Water for the mister of a robot vacuum is kept in a shallow tank above its drive. This is the lower part; a flat ABS plate closes it. Datum: the tank's middle, at the plate's underside, z up.

What it must do:
- hold at least 20 ml;
- match the plate, 82 × 38 mm with 14 mm corners, and be joined to it for good without leaking;
- leave room for the plate's locating tongue, which runs 1.5 mm inside that outline and reaches 1.2 mm down;
- stay above turning gears, whose tops are at z −11.3 mm;
- guide an 8 mm wick at (20.5, −7.5), whose foot is at z −5.8 mm, and the 7 mm spring below it, which needs 3 to 3.5 mm of height;
- let the last water reach that spring.

It sits indoors, filled with tap water, above electric parts. We need 200,000 a year.

A permanent watertight joint to an ABS plate points to ultrasonic welding, and that wants the same plastic on both sides. So this is an ABS cup, injection moulded, with 1.4 mm walls.

The rim stands 0.4 mm below the plate and carries a ridge 0.7 mm wide at its root that narrows to an edge. The ridge melts first and draws the rim up to the plate.

The depth is set from below. Before welding, the outside floor lies at z −10.6 mm, 0.7 mm over the gears, and the inside floor at −9.2 mm, which gives the spring 3.4 mm. The weld lifts the cup by up to 0.4 mm and leaves the spring at least 3 mm. With about 79 × 35 mm inside, that makes about 22 ml.

The floor is flat, so water can run to the spring from everywhere. Four ribs round the wick leave a circle of 8.3 mm and open gaps between them. They rise 3 mm above the wick's foot. The walls have 1° of draft, and the outer bottom edge is rounded by 2 mm.

CAD program (OpenSCAD, mm):

```openscad
// Tank. The plate's underside, z = 0 in the brief, lies at z = 49 here.

$fn = 96;
eps = 0.01;

TANK_SIZE = [82, 38];  // holds 22 ml
TANK_CORNER = 14;
TANK_WALL = 1.4;
TANK_Z = 38.4;
TANK_TOP_Z = 49;
DIRECTOR_W = 0.7;  // the ridge on the tank's rim that melts in the ultrasonic weld
DIRECTOR_H = 0.4;
TANK_RIM_Z = TANK_TOP_Z - DIRECTOR_H;  // the ridge is drawn unmelted; the weld draws the rim up to the top
NOZZLE_R = 21.8;
NOZZLE_ANGLE = -20;
WICK_D = 8;
WICK_Z = 43.2;

function polar(r, angle) = [r * cos(angle), r * sin(angle)];

NOZZLE = polar(NOZZLE_R, NOZZLE_ANGLE);  // the wick's place, from the tank's middle
floor = TANK_Z + TANK_WALL;

// Spans the tank's outline with a round child at each corner's centre.
module tank_outline() {
    hull()
        for (x = [-1, 1], y = [-1, 1])
            translate([x * (TANK_SIZE[0] / 2 - TANK_CORNER), y * (TANK_SIZE[1] / 2 - TANK_CORNER), 0])
                children();
}

// A tub that narrows from the rim down to z0, with a rounded bottom edge.
module tub(grow, z0, fillet, draft = 1, over = 0) {
    r = TANK_CORNER + grow;
    centre = r - (TANK_RIM_Z - z0 - fillet) * tan(draft) - fillet / cos(draft);
    steps = 24;
    tank_outline()
        rotate_extrude()
            polygon(concat(
                [[0, z0]],
                [for (i = [0 : steps])
                    [centre, z0 + fillet] + polar(fillet, -90 + (90 - draft) * i / steps)],
                [[r + over * tan(draft), TANK_RIM_Z + over], [0, TANK_RIM_Z + over]]
            ));
}

// A straight rib along x, rooted at z0, narrowing upwards.
module rib(r0, r1, thick, z0, z1, draft = 0.6) {
    length = r1 - r0;
    inset = 2 * (z1 - z0) * tan(draft);
    translate([(r0 + r1) / 2, 0, z0 - eps])
        linear_extrude(height = z1 - z0 + eps, scale = [1 - inset / length, 1 - inset / thick])
            square([length, thick], center = true);
}

module ridge(draft = 35) {
    outer = TANK_CORNER + (DIRECTOR_W - TANK_WALL) / 2;
    inner = TANK_CORNER + (-DIRECTOR_W - TANK_WALL) / 2;
    slope = tan(draft);
    difference() {
        tank_outline()
            translate([0, 0, TANK_RIM_Z - eps])
                cylinder(h = DIRECTOR_H + eps, r1 = outer + eps * slope, r2 = outer - DIRECTOR_H * slope);
        tank_outline()
            translate([0, 0, TANK_RIM_Z - 2 * eps])
                cylinder(h = DIRECTOR_H + 3 * eps, r1 = inner - 2 * eps * slope,
                         r2 = inner + (DIRECTOR_H + eps) * slope);
    }
}

module tank() {
    difference() {
        tub(0, TANK_Z, 2);
        tub(-TANK_WALL, floor, 0.7, over = eps);  // water
    }
    // they guide wick and spring
    translate(NOZZLE)
        for (angle = [0 : 90 : 270])
            rotate(angle)
                rib(WICK_D / 2 + 0.15, WICK_D / 2 + 3, 1.3, floor, WICK_Z + 3);
    ridge();
}

tank();
```
